A toy's micro motor, which runs at up to 20,000 rpm and stalls at 0.4 mN m, needs a pinion on its 1 mm shaft, whose straight knurl measures 1.08 mm over the ridges. It drives a greased nylon wheel 1.2 mm wide with 51 teeth of module 0.3 and a 20 degree pressure angle, 15.75 mm over the tips and 14.37 mm at the roots, on a centre distance of 9.0 mm. Along the shaft there is 2.2 mm between a fixed wall and the motor's pilot, and the yearly need is 40,000.

The centre distance fixes the count: 2 x 9.0 / 0.3 - 51 = 9 teeth. So few standard teeth would be undercut, so the profile is shifted outward by 0.35 module. The tips come to 3.48 mm and the roots to 2.1 mm, which leaves 0.075 mm of clearance to the wheel at both.

The load is small. The tooth force is 0.4 / 1.35 = 0.3 N, or 0.8 MPa over width and module before the tooth form is counted. PA6 carries that and runs quietly at this speed.

The grip on the shaft needs more care. A 0.99 mm bore presses over the knurl, and the ridges bite 0.045 mm into each side, with over 0.5 mm of nylon left under the roots. I make the pinion 1.9 mm long, wider than its wheel, to use the room for grip. It is injection moulded with a plain flat back, which can take the gate.

The model, in build123d:

```python
"""Motor pinion."""

import math
from collections import namedtuple
from build123d import *

Mesh = namedtuple("Mesh", "module pinion wheel")
FIRST_MESH = Mesh(0.3, 9, 51)
PRESSURE_ANGLE, BACKLASH = 20, 0.06
SHIFT, PINION_ADDENDUM, WHEEL_ADDENDUM, TIP_CLEARANCE, ROOT_ROUND = 0.35, 1.3, 0.75, 0.25, 0.5  # in modules
PINION_W = 1.9
PINION_BORE = 0.99
SIDES = (1, -1)


def toothing(mesh, pinion, first, swell=0):
    """The pinion or the wheel of a mesh: involute teeth with full round roots, the first pointing at that angle, shifted in by what they will swell."""
    teeth, shift, addendum, dedendum = (mesh.pinion, SHIFT, PINION_ADDENDUM, WHEEL_ADDENDUM) if pinion else (mesh.wheel, -SHIFT, WHEEL_ADDENDUM, PINION_ADDENDUM)
    alpha, pitch = math.radians(PRESSURE_ANGLE), mesh.module * teeth / 2
    base, tip, root = pitch * math.cos(alpha), pitch + mesh.module * addendum - swell, pitch - mesh.module * (dedendum + TIP_CLEARANCE) - swell
    thick = mesh.module * math.pi / 2 + 2 * (mesh.module * shift - swell) * math.tan(alpha) - BACKLASH / 2
    foot = root + mesh.module * ROOT_ROUND
    start = max(base, foot)

    def polar(k, r, turn=0):
        angle = math.radians(first) + 2 * math.pi * k / teeth + turn
        return r * math.cos(angle), r * math.sin(angle)

    def flank(k, side, r):
        roll = math.acos(min(base / r, 1))
        return polar(k, r, side * (thick / 2 / pitch + math.tan(alpha) - alpha - math.tan(roll) + roll))

    knee = start + (tip - start) / 3
    with BuildSketch() as outline:
        with BuildLine():
            for k in range(teeth):
                for side in SIDES:
                    for low, high in ((start, knee), (knee, tip)) if pinion else ((start, tip),):
                        ThreePointArc(flank(k, side, low), flank(k, side, (low + high) / 2), flank(k, side, high))
                    if foot < start:
                        Line(flank(k, side, foot), flank(k, side, start))
                Line(flank(k, -1, tip), flank(k, 1, tip))
                ThreePointArc(flank(k, 1, foot), polar(k + 0.5, root), flank(k + 1, -1, foot))
        make_face()
    return outline.sketch


def pinion_teeth(mesh, drives_to):
    """A pinion with a tooth toward its wheel."""
    return toothing(mesh, True, drives_to)


with BuildPart() as part:
    extrude(pinion_teeth(FIRST_MESH, -90), amount=PINION_W, dir=(0, 0, 1))
    Hole(PINION_BORE / 2)

result = part.part
```
